- Holds the pivot bearing of a tilting conveyor in a floor stand.
- Datum: the inboard face of the stand's 20 mm upright plate, and the pivot's axis. The plate's opening is cut to suit, and the part is fixed in it for good.
- Bearing: spherical plain, GE 50. Its outer ring is 75 mm in diameter and 28 mm wide, with its middle 3.7 mm outboard of the datum. It goes in from inboard and must sit tight.
- The pivot pin's head, 58 mm across, turns from 21 to 33 mm outboard.
- A moving boss, 100 mm across, ends 19 mm inboard.
- Load: about 29 kN radially, with slow tilting through 5.4 degrees.
- 300 needed each year.

The 20 mm plate is narrower than the bearing's ring, so the seat has to be a thick ring of its own. It is turned from S355 hollow bar, 120 mm outside and 45 mm long. It stands 12 mm proud of the plate inboard, clear of the moving boss, and 13 mm outboard, which leaves corners for fillet welds on both sides.

The bearing's bore is 75 K7, 74.979 to 75.009 mm, and is drawn at the middle, 74.994 mm. A press fit of 0.04 mm would be too tight: it would close the ring by about 0.03 mm, and this maintenance-free bearing can come with almost no play, so it might bind. In K7 a ring can lie up to 0.02 mm loose, so it is set in with retaining compound, which holds it tight. Welding would spoil such a fit, so the bore is turned undersize and finished once the stand is welded. It is 29.7 mm deep and ends in a shoulder, which sets the ring's place and takes side thrust. Beyond it a 67 mm hole lets the pin's head turn freely.

The load is mild: 29,000 / (75 x 28) = 14 MPa on the seat.

The part in build123d (millimetres):

```python
"""Shaft seat. z = 0 is its inboard end, 12 mm inboard of the upright plate's inboard face; z points outboard."""

from build123d import *

BOSS_X = (605, 662)
STAND_SEAT, STAND_SEAT_X = (120, 45), 664
SPHERICAL = (75, 28, 35, 66)  # GE 50 UK: outside, its width, width of the inner ring, sphere


def turned(*profile):
    """A round piece about Z from the corners (diameter, z) of its section."""
    with BuildPart() as part:
        with BuildSketch(Plane.XZ):
            Polygon(*[(d / 2, z) for d, z in profile], align=None)
        revolve(axis=Axis.Z)
    return part.part


# The bore is K7, 74.979 to 75.009, drawn at its middle; it is finished once the stand is welded
(d, length), bore, deep = STAND_SEAT, SPHERICAL[0] - 0.006, SPHERICAL[1]
floor = BOSS_X[1] + 0.2 + (SPHERICAL[2] + deep) / 2 - STAND_SEAT_X

result = turned((bore + 2, 0), (d - 2, 0), (d, 1), (d, length - 1), (d - 2, length), (bore - 8, length), (bore - 8, floor), (bore, floor), (bore, 1))
```
